Please draw the left wall of the cutting head's cover, in the plane x = -100. Measure y backward from the carriage's guide face and z from the beam's underside.

The roof and the right wall are one folded sheet, 200 mm wide; the roof's left edge turns down to z = 342. At the front the wall meets the carriage at y = 15. Inside the wall's lower edge lies a plate, from z = 130 to 150, whose edge has M4 threads at y = 62 and 150, z = 138. The cover's back wall stands at y = 191 from z = -5 to 292; from there its floor runs back at z = 292 to y = 372. A bellows cuff needs a strip of wall beside the back wall, down to z = -5.

Fitters must reach a circuit board, plugs and a belt. The lid for this has M4 screws at y = 27 and 179, z = 165 and 331. Quantity: 200 a year.

Folding this wall from the same sheet as the roof and right wall would make a channel 200 mm wide and far deeper, which the press brake can't close. So it is a separate flat plate of 1.5 mm DC01, laser-cut, which can be welded to its neighbours and powder-coated with them.

The outline follows those neighbours: a main panel from z = 131 up to the roof's edge, an arm to the rear above z = 292, and an 18 mm strip down the back for the bellows cuff.

The access opening is 136 x 150 mm with 10 mm corners, enough for a hand. The lid's screw centres lie 8 mm outside it in both y and z, which is 15.5 mm from its rounded corners. Sheet this thin would give M4 only two threads, so those four holes are 5.4 mm, for self-clinching nuts. Two 4.5 mm holes take the screws into the plate's edge.

The part in CadQuery (millimetres):

```python
"""Head side."""

import cadquery as cq

SHEET, BEND_R = 1.5, 3
BEND = SHEET + BEND_R
HG20_BLOCK_H = 30  # HGR20 rail with HGH20CA block
BEAM_H = 100
BELLOWS_Y = (1, 191)
BELLOWS_Z = (-5, 151)
HEAD_W = 200
HEAD_TOP = 354
CARRIAGE_T = 15
TOP_PLATE_Z = BEAM_H + HG20_BLOCK_H
HEAD_ARM_Y, HEAD_ARM_Z = 372, 292
HEAD_LID_AT, HEAD_LID, HEAD_LID_LAP = (103, 248), (136, 150), 16  # opens on the circuit board, the plugs and the belt
M4_CLINCH = 5.4  # shank of the self-clinching nuts
M4_CLEARANCE = 4.5

HEAD_SEAM = HEAD_TOP - 12

back, low = BELLOWS_Y[1], TOP_PLATE_Z + 1
outer = cq.Workplane("YZ", origin=(-HEAD_W / 2, 0, 0))

# welded on, as the brake can't close so deep a channel
side = (
    outer.polyline([
        (CARRIAGE_T, HEAD_SEAM), (CARRIAGE_T, low), (back - 18, low), (back - 18, BELLOWS_Z[0]), (back, BELLOWS_Z[0]),
        (back, HEAD_ARM_Z), (HEAD_ARM_Y, HEAD_ARM_Z), (HEAD_ARM_Y, HEAD_SEAM),
    ])
    .close()
    .extrude(SHEET)
)
mid = -HEAD_W / 2 + SHEET / 2
side = side.edges(cq.selectors.NearestToPointSelector((mid, back, HEAD_ARM_Z))).fillet(BEND_R)
side = side.edges(cq.selectors.NearestToPointSelector((mid, HEAD_ARM_Y, HEAD_ARM_Z))).fillet(BEND)

lid_opening = outer.center(*HEAD_LID_AT).rect(*HEAD_LID).extrude(SHEET).edges("|X").fillet(10)
clinch_holes = (
    outer.center(*HEAD_LID_AT)
    .rect(HEAD_LID[0] + HEAD_LID_LAP, HEAD_LID[1] + HEAD_LID_LAP, forConstruction=True)
    .vertices()
    .circle(M4_CLINCH / 2)
    .extrude(SHEET)
)
cover_holes = (
    outer.pushPoints([(y, TOP_PLATE_Z + 8) for y in (62, 150)])
    .circle(M4_CLEARANCE / 2)
    .extrude(SHEET)
)

result = side.cut(lid_opening).cut(clinch_holes).cut(cover_holes)
```
